This plate forms the suction mouth in the underside of a robot vacuum and holds the rubber lip that wipes the floor behind it; we build 100,000 a year. From the mouth's centre, level with the underside, it drops into a recess 134.5 x 36 mm and 3.5 mm deep that spans y -15.75 to 20.25, with front corners of about 16 mm radius and rear corners of about 3 mm, two 1.75 mm pilot holes at x ±54, y 15.5, and a 65.4 x 14.4 mm slot through to the dust bin, whose 62.4 x 11.4 mm inlet starts 7.5 mm up inside a foam ring. The lip's blade is 1.4 mm thick and stands at y 8.1 out to x ±33.6, then runs forward to x ±38.2, y -0.5; its foot, 1.5 mm thick, reaches 3.3 mm beyond the blade's outer side and must not pull out when the lip drags over rugs.

Grit and hair must meet no ledge on their way up, so the mouth is 60.8 x 10.6 mm and tapers by 1 degree, always a little smaller than the bin's inlet. The plate and the top shell, which holds the bin, each have 0.15 mm of play on their screws, and the bin itself has 0.5 mm to each side and 0.1 mm forward. These add up to 0.8 mm lengthwise and 0.4 mm across, and the margins are 0.92 and 0.52 mm. A mouth of 62 x 11 mm would have a margin of only 0.32 mm all round, so a ledge of up to 0.48 mm could stand at one end and one of 0.08 mm at the rear. The duct has walls of 1.6 mm at front and rear and 2 mm at its ends, passes the slot with 0.3 mm to spare and ends 0.4 mm short of the bin. The foam ring hugs it and closes that gap.

I mould the plate in ABS as a shallow tray: a 2 mm face with a thin rim that fills the recess, instead of a solid 3.5 mm block that would sink. The 1.5 mm left inside the tray is the room for the lip's foot, which the plate traps against the recess, so no glue is needed. A slot along the blade's line lets it through.

At the screws, 7.6 mm posts reach down to the seat and carry the clamping. Counterbores 4.8 mm wide and 2 mm deep sink the heads of 2.2 mm screws below the face.

The part in CadQuery (millimetres):

```python
"""Inlet plate, drawn in place with the robot on its top: z points out of the underside toward the floor, and the mouth's centre is at (0, -29, 62)."""

import math
import cadquery as cq

DRAFT = 1.0
WALL = 2.0
SMALL_CLEAR = 2.5
UNDER = 62  # height of the underside
INSIDE = UNDER - WALL
PLATE_X, PLATE_Y, PLATE_CORNER = 67, (-44.5, -9), 16
PLATE_SEAT = 58.5
MOUTH_X, MOUTH_Y = 30.4, (-34.3, -23.7)  # inside the bin's inlet, wherever bin and plate lie in their play
DUCT_X, DUCT_Y = 32.4, (-35.9, -22.1)  # the duct's outside, which the foam ring hugs
PLATE_SCREWS = [(-54, -13.5), (54, -13.5)]
SINK_D = 4.8
LIP_Y = -20.9
LIP_X = 33.6
LIP_WING = (38.2, -29.5)
LIP_T = 1.4
BIN_FLOOR = 54.5


def toward(start, length, angle):
    return start[0] + length * math.cos(math.radians(angle)), start[1] + length * math.sin(math.radians(angle))


def tan(angle):
    return math.tan(math.radians(angle))


def slab(x0, x1, y0, y1):
    """A rectangle between its edges."""
    return cq.Sketch().push([((x0 + x1) / 2, (y0 + y1) / 2)]).rect(x1 - x0, y1 - y0).reset()


def level(z):
    return cq.Workplane("XY", origin=(0, 0, z))


def plate_outline(grow=0.0):
    x, front, rear = PLATE_X + grow, PLATE_Y[0] - grow, PLATE_Y[1] + grow
    return (
        slab(-x, x, front, rear)
        .vertices("<Y").fillet(PLATE_CORNER + grow).reset()
        .vertices(">Y").fillet(3 + grow).reset()
    )


LIP_SLANT = math.degrees(math.atan2(LIP_WING[1] - LIP_Y, LIP_WING[0] - LIP_X))


def lip_outline(inward, outward):
    """A band along the inlet lip: the blade behind the mouth and its two wings."""
    edge = lambda off: [toward(LIP_WING, off, LIP_SLANT + 90), (LIP_X + off * tan(-LIP_SLANT / 2), LIP_Y + off)]
    line = lambda off: edge(off) + [(-x, y) for x, y in edge(off)[::-1]]
    return line(outward) + line(-inward)[::-1]


duct_outline = slab(-DUCT_X, DUCT_X, *DUCT_Y).vertices().fillet(2).reset()
mouth_outline = slab(-MOUTH_X, MOUTH_X, *MOUTH_Y).vertices().fillet(0.6).reset()

pocket = level(PLATE_SEAT).placeSketch(plate_outline(-1.3)).extrude(INSIDE - PLATE_SEAT)
posts = level(INSIDE).pushPoints(PLATE_SCREWS).circle(7.6 / 2).extrude(PLATE_SEAT - INSIDE, taper=DRAFT)
duct = level(INSIDE).placeSketch(duct_outline).extrude(BIN_FLOOR + 0.4 - INSIDE, taper=DRAFT)
mouth = level(UNDER).placeSketch(mouth_outline).extrude(BIN_FLOOR - UNDER, taper=DRAFT)
lip = level(INSIDE).polyline(lip_outline(LIP_T / 2, LIP_T / 2)).close().extrude(WALL)

plate = (
    level(UNDER)
    .placeSketch(plate_outline())
    .extrude(PLATE_SEAT - UNDER, taper=DRAFT)
    .cut(pocket)
    .union(posts)
    .union(duct)
    .cut(mouth)
    .cut(lip)
    .copyWorkplane(level(UNDER))
    .pushPoints(PLATE_SCREWS)
    .cboreHole(SMALL_CLEAR, SINK_D, WALL)
)

result = plate
```
